A spring-loaded piston keeps the oil in an underwater thruster just above sea pressure, and this piece guides it, limits its inward travel and shows how much oil is left. With the thruster charged, the piston's back lies 6 mm behind the rear end of an 8 mm guide hole in the front cap. The hole is 6 mm long, opens forward into a 13 mm bore 5 mm deep, and there the cap ends. From this position the piston must be free to move 9 mm inward and then stop; it also moves 3 mm outward. An M4 screw comes through the piston from behind. When charged, the end must stand 6 mm out of the cap, where a diver or deckhand can see it. The spring pushes with about 30 N, sea water surrounds everything, and fifteen are needed a year.

One small turned pin does all three jobs. It is stainless steel 316, passivated, because it slides in an open guide hole in sea water.

The rod is 7.8 mm thick, which leaves 0.2 mm of play in the 8 mm guide, so salt and grit don't jam it. It is 21 mm long: 6 mm to the guide, 6 mm through it, and 9 mm beyond. There a 12 mm head, 2 mm thick, meets the shoulder after exactly 9 mm of inward travel. The head is wider than the guide but fits the 13 mm bore.

Charged, the head's end stands 6 mm out of the cap. As oil is lost it sinks, and at the stop it lies 3 mm inside.

The rear end has an M4 thread 8 mm deep for the piston's screw, with 1.9 mm of wall around it. The 30 N spring loads it very lightly.

The model, in build123d:

```python
"""Piston stem. Z points aft along its axis, and the guide hole's rear end is at z = -159."""

from collections import namedtuple
from build123d import *

Z = Vector(0, 0, 1)
PITCH = {3: 0.5, 4: 0.7, 5: 0.8, 6: 1, 8: 1.25, 10: 1.5, 12: 1.75, 16: 2}  # ISO 261 coarse
LEAD_IN = 0.5
Bore = namedtuple("Bore", "at along d depth tap pitch thread sink flat", defaults=(0, 0, 0, 0, False))
Round = namedtuple("Round", "outside inside grooves threads", defaults=((), (), ()))


def tapped(at, along, d, length, pitch=None, depth=None):
    pitch = pitch or PITCH[d]
    return Bore(Vector(at), along, round(d - pitch + 0.01, 1), depth or length + 2.5 * pitch, d, pitch, length)


PISTON_Z = -143
PISTON_L = 10
STROKE_IN = 9
STEM_D, STEM_STOP = 8, -165
PISTON_BACK = PISTON_Z - PISTON_L
STEM_HEAD = STEM_STOP - STROKE_IN
STEM_END = STEM_HEAD - 2
PISTON_STEM = Round([(12, STEM_END), (12, STEM_HEAD), (STEM_D - 0.2, STEM_HEAD), (STEM_D - 0.2, PISTON_BACK)])
STEM_HOLES = [tapped((0, 0, PISTON_BACK), -Z, 4, 8)]


def outline(points, plane=Plane.XY, corners=0):
    """A closed sketch; a third number is the radius of a clockwise arc that ends at its point."""
    with BuildSketch(plane) as sketch:
        with BuildLine():
            for a, b in zip(points, [*points[1:], points[0]]):
                RadiusArc(a[:2], b[:2], b[2]) if len(b) == 3 else Line(a[:2], b)
        make_face()
        if corners:
            fillet(sketch.vertices(), corners)
    return sketch.sketch


def half_section(turned, lead_in=LEAD_IN):
    """(radius, z) round a turned piece, with a lead-in chamfer on each square edge more than 4 mm from the axis."""
    outer = [(p[0] / 2, p[1], *(-r for r in p[2:])) for p in turned.outside]
    inner = [(d / 2, z) for d, z in reversed(turned.inside)] or [(0, outer[-1][1])] * bool(outer[-1][0])
    points = outer + inner
    if points[-1][1] != outer[0][1] and outer[0][0]:
        points.append((0, outer[0][1]))
    section = []
    for a, b, c in zip([points[-1], *points], points, [*points[1:], points[0]]):
        before, after = Vector(*b[:2]) - Vector(*a[:2]), Vector(*c[:2]) - Vector(*b[:2])
        if lead_in and b[0] > 4 and len(b) == len(c) == 2 and before.normalized().cross(after.normalized()).Z > 0.9999:
            size = min(lead_in, 0.4 * before.length, 0.4 * after.length)
            section += [tuple(Vector(*b) + way.normalized() * size)[:2] for way in (-before, after)]
        else:
            section.append(b)
    return section


def turn(turned, lead_in=LEAD_IN):
    revolve(outline(half_section(turned, lead_in), Plane.XZ), Axis.Z)
    for floor, mouth, start, end in turned.grooves:
        revolve(outline([(floor / 2, start), (mouth / 2, start), (mouth / 2, end), (floor / 2, end)], Plane.XZ), Axis.Z, mode=Mode.SUBTRACT)


def drill(holes):
    tools = []
    for h in holes:
        r = h.d / 2
        wall = h.tap / 2 or r
        mouth = [(h.sink / 2, 0), (wall, h.sink / 2 - wall)] if h.sink else [(wall, 0)]
        if h.tap:
            mouth += [(wall, h.thread), (r, h.thread)]
        shape = outline([(0, 0), *mouth, (r, h.depth), (0, h.depth + (0 if h.flat else 0.6 * r))], Plane.XZ)
        tools.append(Plane(h.at, z_dir=h.along) * Solid.revolve(shape.face(), 360, Axis.Z))
    if tools:
        add(tools, mode=Mode.SUBTRACT)


turned = PISTON_STEM
holes = STEM_HOLES
lead_in = LEAD_IN

with BuildPart() as piece:
    turn(turned, lead_in)
    drill(holes)

result = piece.part
```
